First gear after a worm, in the drive of a cleaning disc. It takes the worm's motion and passes it to a second gear. z is from this gear's underside.
- Worm: brass, two starts, right-hand, module 0.6, pitch Ø5, lead angle 13.9°. Its axis crosses at z 9, 11.77 mm from this gear's axis. 15 worm turns make one turn here.
- Second gear: 42 teeth, module 0.6, no profile shift, z 0.5 to 5.5, centre distance 18 mm. Above its wheel it carries a pinion of Ø13.3.
- Fixed steel pin, Ø3; this gear turns on it.
- Posts at z -0.1 and 11.9 limit its height.
- The second stage must give 2.33:1.
- Torque up to 0.1 N m, speed about 470 rpm, greased.
- 100,000 a year.

Fifteen turns of a two-start worm ask for 30 teeth, and 42 / 2.33 gives an 18-tooth pinion. Both are one piece of acetal, which runs well on brass and on a steel pin.

The wheel's teeth lean 13.9° to follow the worm. A straight mould can't free them, so the blank is moulded with its finished pinion and the wheel is hobbed.

The wheel's face is 5 mm, centred on the worm at z 9. Its 19.7 mm diameter clears the second gear's pinion by 1.5 mm. The pinion is 6.5 mm long and covers its mate's whole face. Its teeth carry 0.1 N m / 5.4 mm = 19 N, or about 21 MPa at the root.

A ring pocket from above leaves a 1.8 mm web, so that the thick wheel cools evenly. The bore is 3.14 mm, chamfered at both ends. The gear is 11.5 mm high and has 0.5 mm of play between the posts.

The part in CadQuery (millimetres):

```python
"""Worm wheel. The worm wheel over the first pinion; with cut=False, its moulded blank. The gear's underside, the brief's z = 0, lies at z = 35 here."""

import math
import cadquery as cq

DRAFT = 1
WORM_M, WORM_D, WORM_STARTS, WORM_TEETH = 0.6, 5, 2, 30
FIRST = (0.6, 18, 42, 0)  # module, pinion, wheel, profile shift
BACKLASH = 0.08  # taken off each tooth, in modules
LEAD_ANGLE = math.asin(WORM_STARTS * WORM_M / WORM_D)
WORM_WHEEL_R = WORM_M * WORM_TEETH / 2 / math.cos(LEAD_ANGLE)
WORM_Z = 44
SPLIT_Z, HIGH_Z = 41, 46.5  # the two levels of the gears
FACE = 5
WEB = 1.8
PIN_D = 3


def polar(r, angle):
    return r * math.cos(math.radians(angle)), r * math.sin(math.radians(angle))


def lean(height, draft=DRAFT):
    return abs(height) * math.tan(math.radians(draft))


def turned(*profile):
    """A closed profile of (r, z) points, revolved about z."""
    return cq.Workplane("XZ").polyline(profile).close().revolve(360, (0, 0, 0), (0, 1, 0))


def post(r, tip, root, draft=0.8):
    """A boss or core pin of radius r at its tip."""
    return turned((0, tip), (r, tip), (r + lean(tip - root, draft), root), (0, root))


def gear_profile(plane, module, teeth, shift=0.0, helix=0.0):
    """Involute teeth of 20 degrees, the first on +x; square to the axis if they are helical."""
    pitch, pressure = module * teeth / 2 / math.cos(helix), math.atan(math.tan(math.radians(20)) / math.cos(helix))
    base, tip, root = pitch * math.cos(pressure), pitch + module * (1 + shift), pitch - module * (1.25 - shift)
    half = (math.pi / 2 + 2 * shift * math.tan(math.radians(20)) - BACKLASH) / teeth + math.tan(pressure) - pressure

    def flank(r):
        roll = math.acos(min(base / r, 1))
        return math.degrees(half - math.tan(roll) + roll)

    radii = [root + 0.25 * module + (tip - root - 0.25 * module) * t for t in (0, 0.15, 0.4, 0.7, 1)]
    profile = plane.moveTo(*polar(radii[0], -flank(radii[0])))
    for a in (360 * k / teeth for k in range(teeth)):
        rise, fall = ([polar(r, a + side * flank(r)) for r in radii] for side in (-1, 1))
        profile = (
            profile.spline(rise[1:], includeCurrent=True)
            .lineTo(*fall[-1])
            .spline(fall[-2::-1], includeCurrent=True)
            .threePointArc(polar(root, a + 180 / teeth), polar(radii[0], a + 360 / teeth - flank(radii[0])))
        )
    return profile.close()


def groove(r0, r1, mouth, floor):
    """A drafted ring pocket that evens out a gear's walls."""
    d = lean(mouth - floor)
    return turned((r0, mouth), (r1, mouth), (r1 - d, floor), (r0 + d, floor))


def pin_bore(z0, z1):
    r = PIN_D / 2 + 0.07
    return turned((0, z0), (r + 0.3, z0), (r, z0 + 0.3), (r, z1 - 0.3), (r + 0.3, z1), (0, z1))


cut = True

low, wheel = SPLIT_Z - FACE - 1, WORM_Z - FACE / 2
twist = math.degrees(FACE * math.tan(LEAD_ANGLE) / WORM_WHEEL_R)
if cut:
    section = cq.Workplane("XY", origin=(0, 0, wheel)).transformed(rotate=(0, 0, -twist / 2))
    gear = gear_profile(section, WORM_M, WORM_TEETH, 0, LEAD_ANGLE).twistExtrude(FACE, twist)
else:
    gear = post(WORM_WHEEL_R + WORM_M, HIGH_Z, wheel)

pinion = gear_profile(cq.Workplane("XY", origin=(0, 0, low)), FIRST[0], FIRST[1], FIRST[3]).extrude(wheel - low)

result = (
    gear.union(pinion)
    .cut(groove(3, WORM_WHEEL_R - 2.2, HIGH_Z, wheel + WEB))
    .cut(pin_bore(low, HIGH_Z))
)
```
